Design the plate that closes a robot arm's foot from below. The foot stands on two flat rails, and the plate lies between them and the foot's wiring space.

- Recess in the foot: 124.6 mm in diameter, 4 mm deep from the rails' top face. The plate seats on its floor.
- Four M3 threads on a 114 mm circle, 90° apart; their button-head screws have heads 1.65 mm high.
- Four M8 bolts rise from the rails into the foot on a 132 mm circle, midway between the M3 threads. Their 9 mm holes cut into the recess's edge.
- A foam seal, 102 to 109 mm in diameter, presses on the plate's upper face.
- A stick-on cable tie base, 19 x 19 mm, goes on the same face, 15 mm from the centre.
- Neither plate nor screw heads may touch the rails.
- Damp and road dirt; 1,000 a year.

Height is what counts here: plate and screw heads share 4 mm. With 1.5 mm sheet they take 1.5 + 1.65 = 3.15 mm, which leaves 0.85 mm over the rails. That also spares countersinks in thin sheet.

The disc is 122 mm across, 1.3 mm clear all round in its recess, with four 3.4 mm holes for the M3 screws. The M8 bolts set its size: their shanks reach in to 66 - 4 = 62 mm from the centre, and the play in their holes lets them come 0.5 mm nearer. A disc of 124 mm would fill the recess better, but it would end just where the shanks begin, and foul them. 122 mm leaves 1 mm to the bolts, or 0.3 mm with all the play of bolts and M3 screws taken up, and still 2.3 mm of sheet outside the M3 holes. It stays flat and plain, so the seal and the tie base both have a smooth face. Aluminium 5052 stands the damp uncoated. Laser cutting needs no tool of its own, which suits 1,000 simple discs a year.

The part in FreeCAD (millimetres):

```python
"""Foot cover. z = 0 is its underside, 2.5 mm above the rails' top face."""

import math

import FreeCAD as App
import Part
from FreeCAD import Vector

CLEARANCE = {2.5: 2.9, 3: 3.4, 4: 4.5, 6: 6.6, 8: 9}
COVER_D = 122  # clears the M8 bolts, whose shanks reach in to 62 mm from the centre
COVER_T = 1.5
COVER_CIRCLE = 114


def polar(r, angle):
    return r * math.cos(math.radians(angle)), r * math.sin(math.radians(angle))


def ring_of(d, angles, z=0):
    return [Vector(*polar(d / 2, a), z) for a in angles]


COVER_ANGLES = (0, 90, 180, 270)

cover = Part.makeCylinder(COVER_D / 2, COVER_T)
holes = [
    Part.makeCylinder(CLEARANCE[3] / 2, COVER_T + 2, p)
    for p in ring_of(COVER_CIRCLE, COVER_ANGLES, -1)
]
cover = cover.cut(holes)

result = cover
Part.show(result)
```
